One on each side of a drone's hub: people lift the machine by it, and it carries a radio outside the metal hub. x runs outwards from the hub's centre, z up from its mid-height, in mm.

- Stands on the bottom plate, z = −22; M3 bolt holes at (165, ±22).
- Top plate at z = 22 to 23.9, with a slot 3.6 × 55 at x = 149.5.
- Grip, 20 in diameter, at x = 222, z = 24; guard rail, 8 in diameter, at x = 254, z = 28. Both lie across, 99.9 long, with M4 threads in their ends.
- Radio 24 × 66 × 10, flat, at x = 186. Its lead enters the hub at z = 14 in a grommet for a 12 mm hole in 3 mm sheet, and must go in ready fitted.
- Free width between the arms: 65 at x = 148, 98 at x = 188, 120 beyond 202.
- Lift of 150 N at the grip; wet; 240 a year.

A single bent sheet can be wall, shelf and handle frame at once. I choose 5052-H32, which bends well, 3.04 mm thick with 3.5 mm inside radii.

The lift bends the floor most at the bolts: 150 × 57 = 8,550 N mm on a section 68.5 mm wide after the holes gives 81 MPa, against a yield of about 190.

At the hub the sheet turns up into a wall 54 mm wide. Its top edge stands in the top plate's slot, so the bracket is held above as well as below without more screws. The floor then widens as the arms diverge, and ends in two cheeks 106 mm apart over their outsides. They rise to z = 36 and take the grip and rail between them.

The grommet's slot is open at the top, so the lead is laid in with its grommet already on.

CAD program (FreeCAD, mm):

```python
"""Side bracket."""

import math

import FreeCAD as App
import Part
from FreeCAD import Vector

CLEAR = {3: 3.4, 4: 4.5, 5: 5.5}
PLATE_T = 1.9
HUB_IN = 22  # from the arms' axes to each plate
HUB_OUT = HUB_IN + PLATE_T
GROMMET_HOLE = 12
BRACKET_T, BRACKET_BEND = 3.04, 3.5  # the machine is carried by their grips
BRACKET_IN, BRACKET_OUT, BRACKET_W, BRACKET_WALL_W = 148, 262, 106, 54
CHEEK_X, CHEEK_TOP = 202, 36
BRACKET_BOLTS = [(165, -22), (165, 22)]
BRACKET_CABLE_Z = HUB_IN - 8.1
GRIP_AT = (222, 24)
RAIL_AT = (254, 28)
BAR_L = BRACKET_W - 2 * BRACKET_T


def trough(width, height, z, radius):
    """A block as long as the cheeks, standing on z, with its two long lower edges rounded."""
    block = Part.makeBox(BRACKET_OUT - CHEEK_X, width, height, Vector(CHEEK_X, -width / 2, z))
    edges = [e for e in block.Edges
             if abs(e.CenterOfMass.z - z) < 0.01 and abs(e.CenterOfMass.y) > width / 2 - 0.01]
    return block.makeFillet(radius, edges)


BRACKET_FLOOR = [(BRACKET_IN + 9, BRACKET_WALL_W / 2), (BRACKET_IN + 15, 37), (CHEEK_X - 14, BRACKET_W / 2 - 8), (CHEEK_X, BRACKET_W / 2 - 8)]
BRACKET_WALL_TOP, CHEEK_CORNER = HUB_OUT + 0.5, 6

outer = BRACKET_BEND + BRACKET_T

# floor and two cheeks
channel = trough(BRACKET_W, CHEEK_TOP + HUB_IN, -HUB_IN, outer)
channel = channel.cut(trough(BAR_L, 100, -HUB_IN + BRACKET_T, BRACKET_BEND))
middle = (CHEEK_X + BRACKET_OUT) / 2
corners = [e for e in channel.Edges
           if e.CenterOfMass.z > CHEEK_TOP - 0.01 and abs(e.CenterOfMass.x - middle) > 1]
channel = channel.makeFillet(CHEEK_CORNER, corners)

side = [(BRACKET_IN + outer, BRACKET_WALL_W / 2), *BRACKET_FLOOR]
points = [Vector(x, -y, -HUB_IN) for x, y in side] + [Vector(x, y, -HUB_IN) for x, y in side[::-1]]
floor = Part.Face(Part.makePolygon(points + points[:1])).extrude(Vector(0, 0, BRACKET_T))

# closes the hub's side and stands in the top plate's slot
y = -BRACKET_WALL_W / 2
bend_x, bend_z = BRACKET_IN + outer, -HUB_IN + outer
inner_mid = BRACKET_BEND * math.sqrt(0.5)
outer_mid = outer * math.sqrt(0.5)
floor_top = Vector(bend_x, y, -HUB_IN + BRACKET_T)
floor_bottom = Vector(bend_x, y, -HUB_IN)
wall_inside = Vector(BRACKET_IN + BRACKET_T, y, bend_z)
wall_outside = Vector(BRACKET_IN, y, bend_z)
inner_bend = Part.Arc(floor_top, Vector(bend_x - inner_mid, y, bend_z - inner_mid), wall_inside).toShape()
upright = Part.makePolygon([wall_inside, Vector(BRACKET_IN + BRACKET_T, y, BRACKET_WALL_TOP),
                            Vector(BRACKET_IN, y, BRACKET_WALL_TOP), wall_outside])
outer_bend = Part.Arc(wall_outside, Vector(bend_x - outer_mid, y, bend_z - outer_mid), floor_bottom).toShape()
end = Part.makeLine(floor_bottom, floor_top)
wall = Part.Face(Part.Wire([inner_bend, *upright.Edges, outer_bend, end])).extrude(Vector(0, BRACKET_WALL_W, 0))

bracket = channel.multiFuse([floor, wall]).removeSplitter()

holes = [Part.makeCylinder(CLEAR[3] / 2, 10, Vector(x, y, -HUB_IN - 5)) for x, y in BRACKET_BOLTS]
holes += [Part.makeCylinder(CLEAR[4] / 2, 2 * BRACKET_W, Vector(x, -BRACKET_W, z), Vector(0, 1, 0))
          for x, z in (GRIP_AT, RAIL_AT)]

# the radio's cable is laid in from above, with its grommet
r = GROMMET_HOLE / 2
left = Vector(BRACKET_IN, -r, BRACKET_CABLE_Z)
right = Vector(BRACKET_IN, r, BRACKET_CABLE_Z)
round_end = Part.Arc(left, Vector(BRACKET_IN, 0, BRACKET_CABLE_Z - r), right).toShape()
sides = Part.makePolygon([right, Vector(BRACKET_IN, r, BRACKET_WALL_TOP + 1),
                          Vector(BRACKET_IN, -r, BRACKET_WALL_TOP + 1), left])
slot = Part.Face(Part.Wire([round_end, *sides.Edges])).extrude(Vector(BRACKET_T, 0, 0))

result = bracket.cut([*holes, slot]).removeSplitter()
Part.show(result)
```
